Each of two latches on an outdoor box draws the lid shut through a loop between its lever and a hook on the lid. Distances are from the line where the rims meet, heights from the base's side wall.
- Lever: a channel 18 mm wide inside and 20 outside, with a 2.2 mm hole in each side. Shut, the holes are 22 before the line and 6.8 high.
- Lever's pivot: 14 before the line, 8 high. Its rivet heads reach 11.9 from the latch's middle.
- Hook: 13 mm wide, inside corner radius 1. The seat's centre is 7.1 beyond the line and 4.3 high.
- Rims: stand 3 mm out.
- The loop must keep the rims together against a sponge seal, yet let the lever shut with under 50 N at its tab, 31 mm from the pivot.
- 60,000 a year; rain.

From lever hole to hook is 29.2 mm when shut, and 29.5 as the lever passes centre. The loop is 28.7 long and takes up 0.1 mm of play in the lever's holes, so it stays sprung by 0.4 mm and holds the rims together. Its line runs 1.9 mm beneath the pivot, which keeps the lever down.

Stretching two straight 2 mm legs by 0.4 mm would take 2 x 190,000 x 3.14 x 0.4/28.7, about 17 kN. The loop therefore has to give by bending. Its legs run parallel, 14.4 mm from the middle all the way to the crossbar, and bow outward by about 2.4 mm. Legs that run in to 10 at the crossbar would be stiffer: I estimate 500 N at centre, where the stretch is 0.7 mm, and 250 x 4.7/0.785, about 1,500 MPa, in the bends beside the lever. Stainless spring wire of 2 mm breaks at about 1,700 MPa and takes a lasting set from about 1,200, so such a loop would be some 300 MPa too high and would lose part of its spring at the first closing. For the parallel legs I estimate 300 N at centre, 170 N when shut, and at most 150 x 5.3/0.785, about 1,000 MPa, where they bow furthest (4.7 mm sideways and 2.4 outward make 5.3), still to be tested. That calls for spring steel, and stainless for the rain.

The 14.4 mm also takes the legs past the rivet heads and puts the 4 mm bends just outside the lever. The ends reach 3 mm inside the lever's walls. The parallel legs draw each end outward by about 1 mm at centre, which leaves 2 mm to keep it in its hole. The crossbar is straight over the hook's 13 mm. A wire bender forms it in one run.

CAD program (OpenSCAD, mm):

```openscad
// Bail. The origin lies midway between the lever's two holes; x runs toward the hook, y along the crossbar, z away from the box.

$fn = 96;

BAIL_WIRE = 2;
BAIL_BEND = 4;
BAIL_L = 28.7; // 0.5 short of its span, so that it springs and holds the rims together
BAIL_HALF = [[0, 6, 0], [0, 14.4, 0], [20, 14.4, 2.5], [BAIL_L, 14.4, 0]]; // parallel legs give without a lasting set
BAIL_PATH = concat(
    BAIL_HALF,
    [for (i = [len(BAIL_HALF) - 1 : -1 : 0])
        [BAIL_HALF[i][0], -BAIL_HALF[i][1], BAIL_HALF[i][2]]]
);

function unit(v) = v / norm(v);

// Stations [point, direction] round the bend at corner p, from direction u to v
function bend(p, u, v, r) =
    let (
        a = acos(u * v),
        n = unit(v - u * (u * v)),
        start = p - u * r * tan(a / 2),
        steps = ceil(a / 360 * $fn)
    )
    [for (i = [0 : steps])
        let (t = a * i / steps)
        [start + r * (sin(t) * u + (1 - cos(t)) * n), cos(t) * u + sin(t) * n]];

// Stations along a polyline with rounded corners
function fillet_polyline(pts, r) =
    let (last = len(pts) - 1)
    concat(
        [[pts[0], unit(pts[1] - pts[0])]],
        [for (i = [1 : last - 1])
            each bend(pts[i], unit(pts[i] - pts[i - 1]), unit(pts[i + 1] - pts[i]), r)],
        [[pts[last], unit(pts[last] - pts[last - 1])]]
    );

// Round wire along stations that never run parallel to z
module wire(path, d) {
    n = $fn;
    m = len(path);
    points = [for (s = path)
        let (side = unit(cross([0, 0, 1], s[1])), up = cross(s[1], side))
        for (j = [0 : n - 1])
            s[0] + d / 2 * (cos(360 * j / n) * side + sin(360 * j / n) * up)];
    faces = concat(
        [[for (j = [0 : n - 1]) j]],
        [for (i = [0 : m - 2], j = [0 : n - 1], half = [0, 1])
            let (
                k = (j + 1) % n,
                a = i * n + j,
                b = i * n + k,
                c = (i + 1) * n + k,
                e = (i + 1) * n + j
            )
            half == 0 ? [a, e, c] : [a, c, b]],
        [[for (j = [n - 1 : -1 : 0]) (m - 1) * n + j]]
    );
    polyhedron(points = points, faces = faces, convexity = 6);
}

wire(fillet_polyline(BAIL_PATH, BAIL_BEND), BAIL_WIRE);
```
